Ten joints on each mower need the same small pivot bush, which makes 6,000 a year. In each, an M8 bolt tightened to 10 N m clamps the bush endwise against a fixed steel arm. A steel link 6 mm thick, with a 12.5 mm hole, swings on it through up to 46 degrees.

Welded parts stray in width, so the link must have 3 mm of side room in all, and must not slip off over the nut. The heaviest joint is at the dozer's arms, where the link presses on the bush with 1.8 kN. Movement is slow and occasional, in dust and wet.

At 6,000 a year, a short part from bar in free-cutting steel suits an automatic lathe. Zinc plating protects it.

The shank is 12 mm in diameter, which leaves 0.5 mm of play in the link. It is 9 mm long up to the flange: 6 for the link and 3 for side room. A flange 19 mm across and 1.5 mm thick keeps the link on, overlapping its hole by 3.2 mm all round. That makes 10.5 mm overall.

The link's pressure is 1,800 / (12 × 6) = 25 MPa, low for slow swinging.

The bolt's clamp load sets the smallest section. At 10 N m an M8 pulls about 6.2 kN. The plain end, inside its 0.4 mm chamfers, has 31 mm² round the 8.5 mm bore, so it bears about 200 MPa. A thinner wall would raise that quickly.

The model, in FreeCAD:

```python
"""Link bush."""

import FreeCAD as App
import Part
from FreeCAD import Vector

FLAT = 6
LEAD_IN = 0.4  # chamfers of sleeves and bushes
PIN_D = 12
PIN_BORE = 8.5
LINK_PLAY = 3
LINK_FLANGE = 1.5
LINK_RIM = 19
LINK_L = FLAT + LINK_PLAY + LINK_FLANGE

# half section in the XZ plane, from the bore's lower lead-in up and outwards
profile = Part.makePolygon([
    Vector(PIN_BORE / 2 + LEAD_IN, 0, 0),
    Vector(PIN_BORE / 2, 0, LEAD_IN),
    Vector(PIN_BORE / 2, 0, LINK_L - LEAD_IN),
    Vector(PIN_BORE / 2 + LEAD_IN, 0, LINK_L),
    Vector(LINK_RIM / 2, 0, LINK_L),
    Vector(LINK_RIM / 2, 0, LINK_L - LINK_FLANGE),
    Vector(PIN_D / 2, 0, LINK_L - LINK_FLANGE),
    Vector(PIN_D / 2, 0, LEAD_IN),
    Vector(PIN_D / 2 - LEAD_IN, 0, 0),
    Vector(PIN_BORE / 2 + LEAD_IN, 0, 0),
])
bush = Part.Face(profile).revolve(Vector(0, 0, 0), Vector(0, 0, 1), 360)

result = bush
Part.show(result)
```
